- Holds the outer end of a suspension pivot under a mobile robot's floor plate. Datum: the pivot axis, level and 32 mm above the floor.
- Pivot: a shoulder screw, 10 mm in diameter. Between the rocker's bush and the screw's head 15.8 mm of shoulder is free for this part.
- Floor plate: flat underside 53 mm above the axis, with two 6.6 mm holes, 2 mm ahead of the axis and 18 mm behind it, 7.5 mm outboard of the rocker-side face. Its wheel opening ends 13 mm ahead of the axis.
- A tyre swings past in front; at its nearest it is 15 mm ahead of the axis and 48 mm above it.
- Keep at least 15 mm above the floor.
- Load: 600 N upward, shocks included, and 80 N sideways.
- The pivot binds if it leans by more than about 0.2°.
- Indoors, dry; 20 a year.

The lean limit decides more than the load does. 600 N on a 10 x 15 mm bore is only 4 MPa, but the seat must be parallel to the bore. So I laser cut S235 plate, then mill the top edge before drilling and reaming.

The plate is 15 mm thick, which fits the 15.8 mm of shoulder. The sideways 80 N acts 53 mm below the seat, 4.2 N m; prying over half the thickness, that pulls about 570 N, shared by two M6 screws. They enter blind threads 14 mm deep in the top edge, from above.

The front edge is straight, 10 mm ahead of the axis, which leaves about 5 mm to the tyre at its nearest. The top is 36 mm long to take both screws, and narrows to a 20 mm eye that ends 22 mm above the floor. The bore is reamed to 10.03 mm for the shoulder. Zinc plating keeps off rust.

CAD program (FreeCAD, mm):

```python
"""Outer hanger. Reamed for the screw's shoulder.

z = 0 is the floor and +y points to the rear; the pivot axis runs along x at y = 90, z = 32. FLOOR_Z is the floor plate's underside.
"""

import math
import FreeCAD as App
import Part
from FreeCAD import Vector

FLOOR_Z = 85
PIVOT_Y = 90
PIVOT_Z = 32
PIVOT_D = 10
PIVOT_SLIP = 0.03
M6_TAP, M6_DRILL = 14, 17
HANGER_T = 15
HANGER_EYE = 10
HANGER_EDGE = 8
HANGER_KNEE = 62
OUTER_HANGER_Y = (88, 108)
PITCH = {2.5: 0.45, 3: 0.5, 4: 0.7, 5: 0.8, 6: 1, 8: 1.25}
MOUTH = 0.3
X, Z = Vector(1, 0, 0), Vector(0, 0, 1)


def tapped_bore(d, tap, drill, at):
    """A blind tapped hole that runs down from the point at."""
    core = (d - PITCH[d]) / 2
    section = [(0, 0), (d / 2 + MOUTH, 0), (d / 2, -MOUTH), (d / 2, -tap), (core, -tap), (core, -drill), (0, -drill - core * math.tan(math.radians(31)))]
    points = [at + Vector(x, 0, z) for x, z in section]
    return Part.Face(Part.makePolygon(points + points[:1])).revolve(at, Z, 360)


screws = OUTER_HANGER_Y
bore = PIVOT_D + PIVOT_SLIP

front, rear, eye = screws[0] - HANGER_EDGE, screws[1] + HANGER_EDGE, HANGER_EYE
corners = [(front, FLOOR_Z), (rear, FLOOR_Z), (rear, HANGER_KNEE), (PIVOT_Y + eye, PIVOT_Z + eye), (PIVOT_Y + eye, PIVOT_Z - eye), (PIVOT_Y - eye, PIVOT_Z - eye)]
points = [Vector(-HANGER_T / 2, y, z) for y, z in corners]
part = Part.Face(Part.makePolygon(points + points[:1])).extrude(X * HANGER_T)

# all corners below the floor are rounded
part = part.makeFillet(8, [e for e in part.Edges if e.BoundBox.XLength > HANGER_T / 2 and e.CenterOfMass.z < FLOOR_Z - 1])

part = part.cut(Part.makeCylinder(bore / 2, 2 * HANGER_T, Vector(-HANGER_T, PIVOT_Y, PIVOT_Z), X))
rims = [e for e in part.Edges if isinstance(e.Curve, Part.Circle) and abs(e.Curve.Radius - bore / 2) < 1e-4]
part = part.makeChamfer(MOUTH, rims)

for y in screws:
    part = part.cut(tapped_bore(6, M6_TAP, M6_DRILL, Vector(0, y, FLOOR_Z)))

result = part
Part.show(result)
```
